We need the front piston of a two-circuit brake master cylinder. The bore is 22 mm; measure back from its closed end. Two rubber seals sit in grooves in the bore and grip the piston at about 22 mm: one at 19 to 23.5, which holds the front circuit's pressure, and one at 32 to 36.5, which holds the rear circuit's. Reservoir fluid stands between them.

At rest the piston's front is at 16, and it travels until it touches the closed end. At rest the front chamber must be open to the reservoir; within 2 mm of travel it must be shut. The pressure seal closes at 23.1. A return spring, 16 mm outside, stands between piston and closed end and must keep 26 mm of length at full travel. The rear circuit's spring cage pushes on the back through a 16 mm flat rim. If the rear circuit fails, the rear piston's nose pushes there instead, through a flat ring 17 mm inside and 20.1 mm outside. Either circuit can reach 170 bar with the other at zero. 100,000 a year, DOT 4.

With the seals fixed in the bore, the piston can be a plain plunger. It is turned from 6061-T6, because its whole outside is a sliding face. Bare, that face would score in the cylinder's aluminium bore and then wear the seals, so it is hard anodised, 0.01 mm thick. Half of the layer grows outward, so the piston is turned to 21.93 mm across and ends at 21.94 mm.

It is 21.94 mm across and 39 mm long. At full travel its back is still 2.5 mm behind the rear seal's groove, and at rest its full diameter reaches past the front one. A 2.5 mm taper on the nose leads it through the seals.

A pocket 17 mm wide and 26 mm deep takes the spring, so the nose can touch the closed end with the spring still 26 mm long. Between the seals the pocket's wall sees 170 bar from inside only: 17 × (10.97² + 8.5²) / (10.97² − 8.5²) = 68 MPa.

Six 1.5 mm cross holes, 8.2 mm behind the nose, join chamber and reservoir at rest. Their rear edges pass the seal after 1.85 mm. The back is solid for 13 mm, and flat to 20.7 mm across for the cage and the rear piston's nose.

The part in OpenSCAD (millimetres):

```openscad
// The front (secondary) piston: nose at z = 0, back at z = -39. At rest the bore's closed end is at z = 16.

$fn = 96;

POCKET = 26;
SECONDARY_L = 39;
PISTON_R = 10.97;  // over 0.01 of hard anodising; turned to 10.965
POCKET_R = 8.5;
LEAD_IN = [0.9, 2.5];
PORTS = 6;
PORT_D = 1.5;
PORT_BACK = 8.2;

length = SECONDARY_L;
eps = 0.01;

module piston() {
    rotate_extrude()
        polygon([
            [0, 0],
            [PISTON_R - LEAD_IN[0], 0],
            [PISTON_R, -LEAD_IN[1]],
            [PISTON_R, 0.6 - length],
            [PISTON_R - 0.6, -length],
            [0, -length],
        ]);
}

// ports to the reservoir, open at rest
module port() {
    translate([0, 0, -PORT_BACK])
        rotate([0, 90, 0])
            cylinder(h = 2 * (PISTON_R + 1), d = PORT_D, center = true);
}

difference() {
    piston();

    translate([0, 0, -POCKET])
        cylinder(h = POCKET + eps, r = POCKET_R);

    for (k = [0 : PORTS / 2 - 1])
        rotate([0, 0, k * 360 / PORTS])
            port();
}
```
